- A trim panel, metallic in look, that wraps half of a toy robot's shin and forms the edge of its knee.
- Datum: leg axis at the floor; y toward the heel, z up. The panel covers the side x < 0 and meets its opposite number at x = 0.
- Leg under it: radius 19.8 mm at z = 54, 18.7 mm at z = 61, 17.0 mm at z = 70, 15.1 mm at z = 80 and 14.5 mm from z = 88 up.
- The leg has 2.7 mm holes along x at y = 0, z = 75 and z = 82, open for at least 5 mm.
- Below it lies a calf panel with an outer radius of 21.5 mm at z = 54, 20.4 mm at z = 61, 18.7 mm at z = 70 and 17.4 mm at z = 80. Their joint passes z = 70 at y = 0 and rises 42° toward the heel.
- Screws in 6.3 mm wells at y = 0, z = 64 and z = 93 must stay reachable.
- Load: a child's pull of 90 N must not take it off.
- 200,000 a year, two in each robot.

A 90 N pull rules out snaps that a child could pry open, so the panel is bonded with solvent over its whole back. That is about 19 mm x π x 15.5 mm = 930 mm², and the pull makes only 0.1 MPa. The back is drawn 0.1 mm clear of the leg, more than thin solvent bridges, so the solvent is thickened with dissolved ABS. ABS suits the solvent and takes the silver paint.

Two 2.6 mm pegs place it while the bond sets. They point along x, the way the panel is pushed on and also the way the mould opens.

The outer face continues the calf panel's and narrows more slowly than the leg does. The wall therefore grows from 1.6 mm at the joint to about 2.2 mm at the top, where it ends in a rounded ledge that reads as a knee. That edge passes z = 89 at y = 0 and rises 16° toward the heel. The panel thus lies between the two screws and needs no holes. It stops 0.1 mm short of the seam, so that two panels never push each other off.

The part in build123d (millimetres):

```python
"""Right shin panel."""

import functools
import math
from build123d import *

def polar(r, degrees, about=(0, 0)):
    return about[0] + r * math.cos(math.radians(degrees)), about[1] + r * math.sin(math.radians(degrees))


def oblong(us, vs, r=0.0):
    return [(us[0], vs[0], r), (us[1], vs[0], r), (us[1], vs[1], r), (us[0], vs[1], r)]


DRAFT, BOSS_DRAFT = 0.6, 1  # ribs and pockets; round bosses
BOOT_TOP = 43
PANEL = 1.6
SHIN = [(20.4, BOOT_TOP + 0.2), (21.4, 48), (21.5, 54), (20.4, 61), (18.7, 70), (17.4, 80), (16.6, 95)]  # radius, z
THIGH_R, THIGH_TOP, KNEE_Z, KNEE_SLANT = 14.5, 118, 89, 16
CALF_Z, CALF_SLANT = 70, 42  # where the shin panel meets the calf panel
SHIN_PEGS = [(0, 75), (0, 82)]
PEG = 2.6


def point(axis, uv, along):
    u, v = uv
    return Vector({"x": (along, u, v), "y": (u, along, v), "z": (u, v, along)}[axis])


def level(axis, along):
    return {"x": Plane.YZ.offset(along), "y": Plane.XZ.offset(-along), "z": Plane.XY.offset(along)}[axis]


def outline(corners, grow=0.0):
    """A closed line through corners (u, v) or (u, v, radius), offset outward by grow."""
    if sum(a[0] * b[1] - a[1] * b[0] for a, b in zip(corners, [*corners[1:], corners[0]])) < 0:
        corners = corners[::-1]
    spots, bends, edges = [Vector(c[0], c[1]) for c in corners], [], []
    for k, corner in enumerate(corners):
        u, v = (spots[k] - spots[k - 1]).normalized(), (spots[(k + 1) % len(spots)] - spots[k]).normalized()
        turn = math.atan2(u.cross(v).Z, u.dot(v))
        tip = spots[k] + Vector(u.Y + v.Y, -u.X - v.X) * (grow / (1 + u.dot(v)))
        r = max(corner[2] + (grow if turn > 0 else -grow), 0.2) if len(corner) > 2 and corner[2] else 0
        reach = r * math.tan(abs(turn) / 2)
        bends.append((tip - u * reach, tip + (v - u).normalized() * (r / math.cos(turn / 2) - r), tip + v * reach))
    for bend, following in zip(bends, bends[1:] + bends[:1]):
        if (bend[0] - bend[2]).length > 1e-6:
            edges.append(Edge.make_three_point_arc(*bend))
        edges.append(Edge.make_line(bend[2], following[0]))
    return Wire(edges)


def plate(axis, corners, a, b, grow=0.0, draft=DRAFT):
    first = level(axis, a) * outline(corners, grow)
    if not draft:
        return Solid.extrude(Face(first), point(axis, (0, 0), b - a))
    return Solid.make_loft([first, level(axis, b) * outline(corners, grow + abs(b - a) * math.tan(math.radians(draft)))], ruled=True)


def block(axis, us, vs, a, b, r=0.0, grow=0.0, draft=DRAFT):
    return plate(axis, oblong(us, vs, r), a, b, grow, draft)


def box(xs, ys, zs):
    return block("z", xs, ys, *zs, draft=0)


def post(axis, uv, a, b, d, draft=BOSS_DRAFT):
    base = Plane(point(axis, uv, a), z_dir=point(axis, (0, 0), b - a))
    if not draft:
        return Solid.make_cylinder(d / 2, abs(b - a), base)
    return Solid.make_cone(d / 2, d / 2 + abs(b - a) * math.tan(math.radians(draft)), abs(b - a), base)


def rod(axis, uv, a, b, d):
    return post(axis, uv, a, b, d, draft=0)


def half_round(edges):
    """Half a turn about z of a closed profile in the y-z plane."""
    return Solid.revolve(Face(Plane.YZ * Wire(edges)), -180, Axis.Z)


@functools.cache
def leg_skin(wall=0.0):
    """Thigh, and the core under the panels."""
    r, dome = THIGH_R - wall, THIGH_TOP - THIGH_R
    core = [(u - PANEL - 0.1 - wall, z) for u, z in SHIN[:5]] + [(r + 0.6, 80), (r, 88)]
    foot = (0, SHIN[0][1] + (1.5 if wall <= 0 else -2))
    core[0] = (core[0][0] - 0.3 * (wall > 0), core[0][1] - (wall > 0))
    rings = [(r, 96.6), (r - 0.3, 97), (r, 97.4), (r, 99.6), (r - 0.3, 100), (r, 100.4)] if wall == 0 else []
    straight = [core[-1], *rings, (r, dome)]
    return half_round([Edge.make_line(foot, core[0]), Edge.make_spline(core), *(Edge.make_line(a, b) for a, b in zip(straight, straight[1:])),
                       Edge.make_three_point_arc((r, dome), polar(r, 45, (0, dome)), (0, dome + r)), Edge.make_line((0, dome + r), foot)])


def peg_seat(at):
    """How far from the seam a peg passes the depth PANEL under the outer face."""
    r = next(a[0] + (b[0] - a[0]) * (at[1] - a[1]) / (b[1] - a[1]) for a, b in zip(SHIN, SHIN[1:]) if at[1] <= b[1]) - PANEL
    return math.sqrt(r * r - at[0] ** 2)


def under(z, slant, gap=0.0):
    """All that lies below a line that rises toward the heel."""
    rise = 40 * math.tan(math.radians(slant))
    return plate("x", [(-40, z - rise), (40, z + rise), (40, 0), (-40, 0)], -1, 30, gap, draft=-1)


def leg_panel(pegs, upper):
    with BuildPart() as panel:
        foot = (0, SHIN[0][1] + 1.7)
        add(half_round([Edge.make_line(foot, SHIN[0]), Edge.make_spline(SHIN), Edge.make_line(SHIN[-1], (0, SHIN[-1][1])), Edge.make_line((0, SHIN[-1][1]), foot)]))
        if upper:
            add(under(KNEE_Z, KNEE_SLANT), mode=Mode.INTERSECT)
            fillet(max((e for e in panel.edges() if e.center().Z > 80 and e.center().X > 5), key=lambda e: e.length), 1.2)
            add(under(CALF_Z, CALF_SLANT, 0.1), mode=Mode.SUBTRACT)
        else:
            add(under(CALF_Z, CALF_SLANT, -0.1), mode=Mode.INTERSECT)
        add([leg_skin(-0.1), rod("z", (0, 0), 40, 48, 2 * SHIN[0][0] - 2 * PANEL - 0.4)], mode=Mode.SUBTRACT)
        add([rod("x", at, peg_seat(at) - 5, peg_seat(at) + 0.9, PEG) for at in pegs])
        add(box((-1, 0.1), (-30, 30), (0, 120)), mode=Mode.SUBTRACT)
    return panel.part


def make_left_shin_panel():
    return leg_panel(SHIN_PEGS, True)


piece = make_left_shin_panel()

with BuildPart() as other:
    mirror(piece, about=Plane.YZ)

result = other.part
```
